The base carries a vacuum pump and its motor side by side on concrete, catches drips of oil, and is what the 400 kg unit is lifted by; 500 are needed a year. Measured from the middle of the pump's feet, with x along its shaft toward the pulleys, y toward the motor and heights from the floor, the pump stands at 70 mm on M12 studs at x ±190, y ±140; the motor's 16 mm thick feet stand at 79 mm on M10 bolts at x 32 and 172, y 283 and 499, and slide 42 mm in and 30 mm out; the belt guard stands at 70 mm on M8 screws at x 273 and 327, y -308 and 524; the clip of the motor's lead sits on the back, at y 593, on an M6 screw at x 223 and 30 mm up. The belts pull the motor toward the pump with 1,500 N at x 302, the pump shakes with 830 N, and the bay measures 700 by 1,100 mm.

Pump, motor and guard need faces at two heights, a slide and a tray. Sand-cast grey iron gives them in one piece, of which only the working faces are milled.

The 10 mm deck lies 19 mm below the rim, to keep oil on it. A kerb 10 mm wide and 12 mm high keeps that oil out of the window under the pump. The window runs out to x -174 between y -92 and 60, so the kerb reaches x -184: one that ended at x -158, to match the other side, would leave 152 mm of the deck's edge bare, and oil would run through to the floor. The kerb's front corners lie in the pump's pads, which stand 10 mm higher and close the rest.

Two hollow rails have slots of 12 x 88 mm for the motor's 72 mm of travel. T-bolts hang in the hollows, so the nuts are worked from above.

The belts pull outside the motor's feet, and one screw would let it twist. A screw at x 126 pushes it outward with 1,500 × 270/94 = 4,300 N, and one at x 32 holds it from behind with 2,800 N. The front post, 40 x 18 mm with rounded corners, sees about 80 MPa from 4,300 N at 36 mm, and stands over a rib.

Four 16 mm corner holes take floor anchors, or eye bolts for lifting. The two middle feet end 6 mm above the floor, to be shimmed once the corners stand.

CAD program (build123d, mm):

```python
"""Base."""

from math import cos, radians, sin
from build123d import *

BASE_X, BASE_FRONT, BASE_BACK = 265, -318, 590
SKIRT_Z, DECK_Z, KERB_Z = 17, 48, 60
RIM_Z, PAD_Z, BOSS_Z = 67, 70, 79
WALL = 10
DRAFT = 1.5
EDGE_BREAK = 0.3  # on the cut edges of pieces that are too large to tumble
CORNER_BOSS, ANCHOR_D, SOLE = 60, 16, 15  # eye bolts in the anchor holes lift the whole pump
MIDDLE_FOOT, MIDDLE_FOOT_Z = 84, 6
WINDOW_FRONT, WINDOW_STEP, WINDOW_BACK, WINDOW_END = -150, -92, 60, -174
LUG_T, LUG_HEEL = 18, 20
DECK_RIB_Y, LUG_LAP = 196, 7
CLIP_X, CLIP_Z, CLIP_BOSS_D, CLIP_BOSS = 223, 30, 24, 3
RAIL_W, RAIL_T, RAIL_END = 50, 14, 21
SLIDE_IN, SLIDE_OUT = 42, 30  # the motor's travel to fit and to tension the belts, ISO 155
RAIL_SLOT, RAIL_SLOT_L = 12, SLIDE_IN + SLIDE_OUT + 16
POST_W, POST_T, POST_Z, POST_GAP = 40, 18, 102, 12  # posts for the screws that tension the belts
TENSION_D = 10
TENSION_X = 126
COUNTER_X = 32
COUNTER_Y = 565
TENSION_SEAT_D, TENSION_SEAT = 22, 2.5
BODY_X = 223
FOOT_X = 148
FOOT_IN = 100
FOOT_OUT = 158
FOOT_PITCH = (380, 280)
STUD_TAP = (12, 21)
CLIP_TAP = (6, 12)
EDGE = 1
MOTOR_A = 216
MOTOR_B = 140
MOTOR_C = 89
MOTOR_Y = 391
MOTOR_FOOT_T = 16
PULLEY_X = 261
GUARD_X = 250
GUARD_W = 100
GUARD_CENTRE, GUARD_R = (-65, 314), 230
GUARD_FOOT, GUARD_SCREW_D, GUARD_SCREW_OUT, GUARD_SCREW_PITCH = 24, 8, 13, 54
GUARD_END_R = 120
PITCH = {4: 0.7, 5: 0.8, 6: 1, 8: 1.25, 10: 1.5, 12: 1.75}
CUT = Mode.SUBTRACT


def polar(r, angle, centre=(0, 0)):
    return centre[0] + r * cos(radians(angle)), centre[1] + r * sin(radians(angle))


def four_corners(length, width):
    return [(sx * length / 2, sy * width / 2) for sx in (-1, 1) for sy in (-1, 1)]


def facing(x, y, z, rise=0):
    """A plane that looks toward -Y, away from the motor, and upward by the angle rise."""
    return Plane((x, y, z), x_dir=(1, 0, 0), z_dir=(0, *polar(1, 180 - rise)))


CLIP = Plane((CLIP_X, BASE_BACK + CLIP_BOSS, CLIP_Z), x_dir=(-1, 0, 0), z_dir=(0, 1, 0))
ANCHORS = [(s * (BASE_X - CORNER_BOSS / 2), y) for y in (BASE_FRONT + CORNER_BOSS / 2, BASE_BACK - CORNER_BOSS / 2) for s in (1, -1)]
FOOT_HOLES = four_corners(*FOOT_PITCH)
GUARD_LEGS = [(GUARD_CENTRE[0] - GUARD_R, -1), (MOTOR_Y + GUARD_END_R, 1)]
GUARD_SCREWS = [(GUARD_X + (GUARD_W + s * GUARD_SCREW_PITCH) / 2, y + way * GUARD_SCREW_OUT) for y, way in GUARD_LEGS for s in (-1, 1)]
MOTOR_BOLTS = [(PULLEY_X - MOTOR_C - k * MOTOR_B, MOTOR_Y + s * MOTOR_A / 2) for k in (0, 1) for s in (-1, 1)]
RAILS, RAIL_Y = sorted({x for x, _ in MOTOR_BOLTS}), MOTOR_Y + (SLIDE_OUT - SLIDE_IN) / 2
RAIL_SLOTS, RAIL_REACH = [(x, y + RAIL_Y - MOTOR_Y) for x, y in MOTOR_BOLTS], (MOTOR_A + SLIDE_IN + SLIDE_OUT) / 2 + RAIL_END
POST_Y = RAIL_Y - RAIL_REACH - POST_GAP - POST_T
TENSIONER = facing(TENSION_X, POST_Y + TENSION_SEAT, BOSS_Z + MOTOR_FOOT_T / 2)
COUNTER = Plane((COUNTER_X, COUNTER_Y + POST_T - TENSION_SEAT, TENSIONER.origin.Z), x_dir=(-1, 0, 0), z_dir=(0, 1, 0))
TENSIONERS = [TENSIONER, COUNTER]


def outline(corners):
    """A polygon; a third number rounds its corner."""
    clockwise = sum(a[0] * b[1] - a[1] * b[0] for a, b in zip(corners, corners[1:] + corners[:1])) < 0
    with BuildSketch() as sketch:
        Polygon(*[c[:2] for c in (corners[::-1] if clockwise else corners)], align=None)
        for corner in corners:
            if len(corner) == 3:
                fillet(sketch.vertices().sort_by_distance((*corner[:2], 0))[0], corner[2])
    return sketch.sketch


def mirrored(half):
    """The corners of an outline that is symmetric about its second axis."""
    return half + [(-u, *rest) for u, *rest in reversed(half)]


def oblong(u0, u1, v0, v1, r=0):
    return outline([(u, v, r) if r else (u, v) for u, v in ((u0, v0), (u1, v0), (u1, v1), (u0, v1))])


def prism(shape, z0, z1, on=Plane.XY, mode=Mode.ADD, taper=0):
    extrude(on.offset(z0) * shape, abs(z1 - z0), dir=on.z_dir * (1 if z1 > z0 else -1), taper=taper, mode=mode)


def corners(part, inside=True):
    """The sharp inside edges of a casting, or the sharp outside edges of a core."""
    sides = {}
    for face in part.faces():
        for edge in face.edges():
            sides.setdefault(edge, []).append(face.normal_at(edge @ 0.5))
    return ShapeList(edge for edge, n in sides.items() if len(n) == 2 and n[0].cross(n[1]).dot(edge % 0.5) * (-1 if inside else 1) > 0.5)


def level(edges, z):
    """Those of the edges that lie flat at that height."""
    return edges.filter_by(Plane.XY).filter_by_position(Axis.Z, z - 0.01, z + 0.01)


def rod(d, z0, z1, at=((0, 0),), on=Plane.XY, mode=Mode.ADD):
    with BuildSketch() as sketch:
        with Locations(*at):
            Circle(d / 2)
    prism(sketch.sketch, z0, z1, on, mode)


def drill(d, z0, z1, at=((0, 0),), on=Plane.XY):
    rod(d, z0, z1, at, on, CUT)


def tap_drill(d, pitch=None):
    return round(d - (pitch or PITCH[d]) + 0.001, 1)


def tap(d, depth, at=((0, 0),), on=Plane.XY, z=0, way=-1, pitch=None):
    """Blind tapped holes from the height z, drilled three pitches deeper than the thread."""
    with BuildPart(mode=Mode.PRIVATE) as holes:
        rod(d, z, z + way * depth, at, on)
        rod(tap_drill(d, pitch), z, z + way * (depth + 3 * (pitch or PITCH[d])), at, on)
    add(holes.part, mode=CUT)


def slots(length, width, z0, z1, at=((0, 0),), on=Plane.XY, turn=0, mode=CUT):
    with BuildSketch() as sketch:
        with Locations(*at):
            SlotOverall(length, width, rotation=turn)
    prism(sketch.sketch, z0, z1, on, mode)


def turned(profile, on=Plane.XY, mode=Mode.ADD):
    """A profile of (radius, height) revolved about the plane's normal."""
    revolve(on * (Plane.XZ * outline(profile)), Axis(on.origin, on.z_dir), mode=mode)


def eased_bore(d, z0, z1, edge=EDGE):
    """The profile of a bore with a chamfer at each mouth."""
    return [(d / 2 + edge, z0), (d / 2, z0 + edge), (d / 2, z1 - edge), (d / 2 + edge, z1)]


def base_plan(inset):
    """The room between the base's walls and corner bosses."""
    x, front, back = BASE_X - inset, BASE_FRONT + inset, BASE_BACK - inset
    boss_x, boss_front, boss_back = BASE_X - CORNER_BOSS, BASE_FRONT + CORNER_BOSS, BASE_BACK - CORNER_BOSS
    right = [(boss_x, front, 7), (boss_x, boss_front, 24), (x, boss_front, 7), (x, boss_back, 7), (boss_x, boss_back, 24), (boss_x, back, 7)]
    return outline(mirrored(right))


def window_plan(out):
    x, front, step, back, end = FOOT_X + out, WINDOW_FRONT - out, WINDOW_STEP - out, WINDOW_BACK + out, WINDOW_END - out
    return outline([(-x, front, 4 + out), (x, front, 4 + out), (x, back, 8 + out), (end, back, 8 + out), (end, step, 8 + out), (-x, step, 4)])


def screw_post(x, y):
    with BuildPart() as post:
        prism(oblong(x - POST_W / 2, x + POST_W / 2, y, y + POST_T, 6), DECK_Z, POST_Z, taper=DRAFT)
        fillet(level(post.edges(), POST_Z), 3)
    return post.part


def base_casting():
    x, front, back, middle = BASE_X + 1, BASE_FRONT - 1, BASE_BACK + 1, (BASE_FRONT + BASE_BACK) / 2
    under = DECK_Z - WALL
    with BuildPart() as base:
        prism(outline([(-x, front, 32), (x, front, 18), (x, back, 18), (-x, back, 32)]), 0, BOSS_Z, taper=DRAFT)
        prism(base_plan(-10), RIM_Z, BOSS_Z, mode=CUT)
        fillet([e for e in base.edges().filter_by(GeomType.LINE) if abs(e.center().Z - RIM_Z) < 0.01 and e.length > 200], 3)
        prism(base_plan(WALL), RIM_Z, DECK_Z, mode=CUT, taper=3)
        fillet(level(base.edges(), BOSS_Z), 3)
        prism(base_plan(WALL - 2), 0, under, mode=CUT, taper=2)
        prism(oblong(SOLE - x, x - SOLE, front + SOLE, back - SOLE, 14), 0, SKIRT_Z, mode=CUT, taper=2)
        # The skirt is cut away between the feet
        spans = [(BASE_FRONT + CORNER_BOSS, middle - MIDDLE_FOOT / 2, Plane.YZ), (middle + MIDDLE_FOOT / 2, BASE_BACK - CORNER_BOSS, Plane.YZ), (CORNER_BOSS - BASE_X, BASE_X - CORNER_BOSS, Plane.XZ)]
        for a, b, plane in spans:
            prism(outline([(a - 2, 0), (b + 2, 0), (b - 2, SKIRT_Z, 8), (a + 2, SKIRT_Z, 8)]), -back - 1, back + 1, plane, CUT)
        # Pads for the pump; hollow rails with slots for tensioning the belts
        for sx in (-1, 1):
            for sy in (-1, 1):
                prism(oblong(sx * (FOOT_X - 2), sx * (BODY_X + 2), sy * (FOOT_IN - 2), sy * (FOOT_OUT + 5), 5), DECK_Z, PAD_Z, taper=3)
        for rail in RAILS:
            prism(oblong(rail - RAIL_W / 2, rail + RAIL_W / 2, RAIL_Y - RAIL_REACH, RAIL_Y + RAIL_REACH, 10), DECK_Z, BOSS_Z, taper=2)
        add(screw_post(TENSION_X, POST_Y))
        for z in (DECK_Z, under):
            fillet(level(base.edges(), z), 3)
        add(screw_post(COUNTER_X, COUNTER_Y))
        fillet(base.edges(Select.NEW), 2)
        # The middle feet stand short, to be shimmed
        for s in (-1, 1):
            prism(oblong(s * (x - SOLE - 5), s * (x - 4), middle - MIDDLE_FOOT / 2, middle + MIDDLE_FOOT / 2), under, MIDDLE_FOOT_Z, taper=3)
        prism(oblong(-x, x, middle - MIDDLE_FOOT, middle + MIDDLE_FOOT), 0, MIDDLE_FOOT_Z, mode=CUT)
        # Ribs under the deck
        for y in (DECK_RIB_Y, MOTOR_Y):
            prism(oblong(4 - BASE_X, BASE_X - 4, y - WALL / 2, y + WALL / 2), under, SKIRT_Z + 4, taper=2)
        for rail in RAILS:
            prism(oblong(rail - RAIL_W / 2 + WALL, rail + RAIL_W / 2 - WALL, RAIL_Y - RAIL_REACH + WALL, RAIL_Y + RAIL_REACH - WALL, 6), SKIRT_Z, BOSS_Z - RAIL_T, mode=CUT, taper=2)
        # Window under the pump, with a wall below and a kerb above
        prism(window_plan(WALL), DECK_Z - 1, SKIRT_Z, taper=DRAFT)
        prism(oblong(WINDOW_END - WALL, FOOT_X + WALL, WINDOW_FRONT - WALL, WINDOW_BACK + WALL), DECK_Z, KERB_Z, taper=3)  # its front corners lie in the pump's pads
        for z in (0, BOSS_Z):
            prism(window_plan(0), DECK_Z - WALL / 2, z, mode=CUT, taper=-DRAFT)
        fillet([e for e in corners(base.part).filter_by(Plane.XY) if e.length > 60], 2.5)
        fillet(level(corners(base.part), SKIRT_Z), 2.5)
        # Lugs for the guard: the front one grows from a corner boss, the rear one from the rim
        lug_root, lug_end = GUARD_X - 2, GUARD_X + GUARD_W + 2
        roots = [[(lug_root - 1, under), (lug_root, PAD_Z)], [(lug_root, under), (BASE_X - LUG_LAP, DECK_Z), (BASE_X - LUG_LAP, PAD_Z)]]
        for (y, way), root in zip(GUARD_LEGS, roots):
            lug = outline([*root, (lug_end, PAD_Z), (lug_end, PAD_Z - LUG_T, 2), (BASE_X - WALL, PAD_Z - LUG_T, 14), (BASE_X - WALL, under)])
            prism(lug, -y - way * (GUARD_FOOT - 1), -y + way * LUG_HEEL, Plane.XZ)
        prism(oblong(lug_root, lug_end, front, back), PAD_Z, BOSS_Z, mode=CUT, taper=-3)
        fillet([e for e in corners(base.part).filter_by(Axis.Y) if e.length > 25], 2)
        fillet([e for e in corners(base.part) if e.center().X > BASE_X - 2 and e.length > LUG_T], 2.5)
        rod(CLIP_BOSS_D, -2 * CLIP_BOSS, 0, on=CLIP)  # boss for the lead's clip
        fillet(base.edges(Select.NEW), 2)
    return base.part


with BuildPart() as base:
    add(base_casting())
    for z in (0, PAD_Z, BOSS_Z):  # soles; pads and lugs; rails
        chamfer(level(corners(base.part, inside=False), z), EDGE_BREAK)
    slots(RAIL_SLOT_L, RAIL_SLOT, DECK_Z, BOSS_Z, RAIL_SLOTS, turn=90)
    tap(*STUD_TAP, FOOT_HOLES, z=PAD_Z)
    drill(GUARD_SCREW_D, PAD_Z, PAD_Z - LUG_T - 6, GUARD_SCREWS)
    for anchor in ANCHORS:
        turned([(0, SKIRT_Z), *eased_bore(ANCHOR_D, SKIRT_Z, BOSS_Z, EDGE_BREAK), (0, BOSS_Z)], Plane((*anchor, 0)), CUT)
    tap(*CLIP_TAP, on=CLIP)
    for post in TENSIONERS:
        drill(TENSION_SEAT_D, 0, POST_T, on=post)
        drill(TENSION_D, -POST_T, 0, on=post)

result = base.part
```
